The head of a wall printer sits in a box that keeps ink mist and fingers out. This part closes the side where the head's slide runs; a second cover comes from the other side and goes over it.

Datum: the box's outer face on this side, at mid-height and at the front end.

- Box: 248 long, open at the back.
- Carrier plate: upright, 6.35 thick and 134 high, its middle 35.2 inward. It has M3 threads in its upper and lower edges, 30 and 225 from the front.
- Other cover: 138 high inside; it shares those screws.
- Slide arm: its outer face is 11 inward, and it moves 100 mm lengthwise.
- Two nuts, 6.3 across, stand 1.5 down from the upper wall of the other cover, 17 inward, 56 and 69 from the front.

It carries no load but handling. One for each of 150 printers a year.

Nothing loads this part, so it should be thin and light, as it rides on the head. It is 1.52 mm 5052 sheet, laser-cut, bent to a U and powder-coated.

The height is set from both sides. The carrier plate is 134 and the other cover 138 inside. A lid of 137.5 outside and 134.5 inside leaves 0.25 mm to each, room for paint and for the bends' scatter.

The flanges are 43 long, which takes them past the plate's middle, so a 3.4 mm hole at each of the four threads lets one screw hold both covers. The side wall stays 9.5 mm off the moving arm.

The two nuts would foul the upper flange, as only 0.25 mm is free above it. A notch 26 long, cut in from the flange's edge to 12 mm from the outer face, clears both.

The part in build123d (millimetres):

```python
"""Head lid. The origin is 45 inward from the brief's datum, in the middle of the box's width; x points out to the lid's outer face, y to the front, z up."""

from functools import cache
from build123d import *

ALU_T = 1.52
PLATE_6 = 6.35
COVER_PLAY = 0.25  # a side, between a folded cover and what it slides over: room for paint and for the bends' scatter
CLEAR = {3: 3.4, 4: 4.5, 5: 5.5, 6: 6.6, 8: 9.0, 10: 11.0}  # ISO 273 medium
GUIDE_12 = dict(w=12, h=8, waist=10, pitch=25, screw=3, head=6, sink=4.5, top=13, gap=3, block_w=27, block_l=45.4, grid=20, deep=3.5)
ARM_X = 26
SLIDE_X = ARM_X - GUIDE_12["top"] - PLATE_6 / 2
SLIDE_H = 134
HEAD_W = 90
HEAD_L = 248
HEAD_FRONT = 620
HEAD_H = SLIDE_H + 4 * (ALU_T + COVER_PLAY)
HEAD_SCREWS = (-225, -30)  # from the box's front
SONAR_X = 28
SONAR_Y = 580
SONAR_SCREWS = (-29, -16)
Z = Vector(0, 0, 1)
CUT = Mode.SUBTRACT


def holes(d, *places, depth=None):
    """Plain holes, right through unless a depth is given."""
    with Locations(*places):
        Hole(d / 2, depth)


def folded(plane, corners, t, start, end):
    """Sheet bent at an inside radius of one thickness. Its outside runs anticlockwise through corners on plane; it reaches from start to end along the plane's normal."""
    outer = [Vector(p) for p in corners]
    lefts = [Z.cross((b - a).normalized()) for a, b in zip(outer, outer[1:])]
    mitres = [(a + b) / (1 + a.dot(b)) for a, b in zip([lefts[0], *lefts], [*lefts, lefts[-1]])]
    inner = [p + m * t for p, m in zip(outer, mitres)]
    with BuildPart() as sheet:
        with BuildSketch(plane.offset(start)):
            with BuildLine():
                FilletPolyline(*outer, radius=2 * t)
                Line(outer[-1], inner[-1])
                FilletPolyline(*inner[::-1], radius=t)
                Line(inner[0], outer[0])
            make_face()
        extrude(amount=end - start, dir=plane.z_dir)
    return sheet.part


@cache
def make_head_lid():
    a, b = HEAD_W / 2, HEAD_H / 2 - ALU_T - COVER_PLAY
    with BuildPart() as lid:
        add(folded(Plane.XZ, [(2, -b), (a, -b), (a, b), (2, b)], ALU_T, 0, HEAD_L))
        holes(CLEAR[3], *[(SLIDE_X, y) for y in HEAD_SCREWS])
        with BuildSketch(Plane.XY.offset(b)):  # room for the two nuts under the other cover's upper wall
            with Locations((0, SONAR_Y - HEAD_FRONT + sum(SONAR_SCREWS) / 2)):
                RectangleRounded(2 * (SONAR_X + 5), 26, 3)
        extrude(amount=-ALU_T, mode=CUT)
    return lid.part


result = make_head_lid()
```
